An exhaust plenum needs a shaft for its regulating shutter. The shaft lies level and turns through 80 degrees; a self-locking actuator drives it with up to 5 N m. It works in acid fumes, moving slowly and seldom.

Measured from the cabinet's left face:
- the plenum's left wall is at 10, with a bearing boss from 10 to 30, bore 20.5;
- the plenum's right wall is from 690 to 700, bore 20.5;
- the actuator's clamp hub, bore 20, reaches from 700 to 758. Up to 5 mm may stand out beyond it.

The shutter blade is a flat plate, 250 wide and 6 thick, from 41 to 679. M5 screws at 100, 350 and 600 hold it, and it must not rock on the shaft. One per bench, 12 a year.

Steel would need a coating in these fumes, and at 80 degrees of slow travel nothing here needs steel. A polypropylene rod does. Extruded rod of nominal 20 comes a few tenths thicker, too thick for the clamp hub, so it is turned to 20 +0/-0.1, in short lengths drawn out of the lathe's spindle. Its free end runs on a live centre in the tailstock, as up to 750 mm of loose rod would whip; the centre's hole is sawn off afterwards. The whole length needs this, because the shaft goes in through the right wall's bore. It then fits the hub and leaves 0.5 to 0.6 mm of play in both bores.

It is sawn to 750, from 11 to 761: 1 mm short of the left wall, and 3 mm through the hub, so that the clamp grips over its full length.

The blade needs a flat seat. One is milled 4 deep from 40 to 680, 1 mm longer than the blade at each end, and the round ends stay whole for bearings and clamp. The three M5 holes are tapped right through the 16 mm that remain.

Even a plain round of 16 would see only 16 × 5000 / (π × 16³) = 6 MPa from the full torque. The screw holes raise this locally.

The model, in FreeCAD:

```python
"""Shutter shaft."""

import FreeCAD as App
import Part
from FreeCAD import Vector

WALL = 10
LEFT = WALL
DIVIDER_Y = 690
SHUTTER_HOLES = [(0, y) for y in (100, 350, 600)]
SHUTTER_FLAT = 6
SHUTTER_SEAT = (40, DIVIDER_Y - 10)
SHUTTER_SHAFT = 20
Y = Vector(0, 1, 0)

r = SHUTTER_SHAFT / 2
shaft = Part.makeCylinder(r, DIVIDER_Y + 60, Vector(0, LEFT + 1, 0), Y)

y0, y1 = SHUTTER_SEAT
seat = Part.makeBox(2 * r, y1 - y0, r, Vector(-r, y0, SHUTTER_FLAT))
holes = [Part.makeCylinder(5 / 2, 2 * r + 2, Vector(x, y, -r - 1)) for x, y in SHUTTER_HOLES]

result = shaft.cut(seat).cut(holes)
Part.show(result)
```
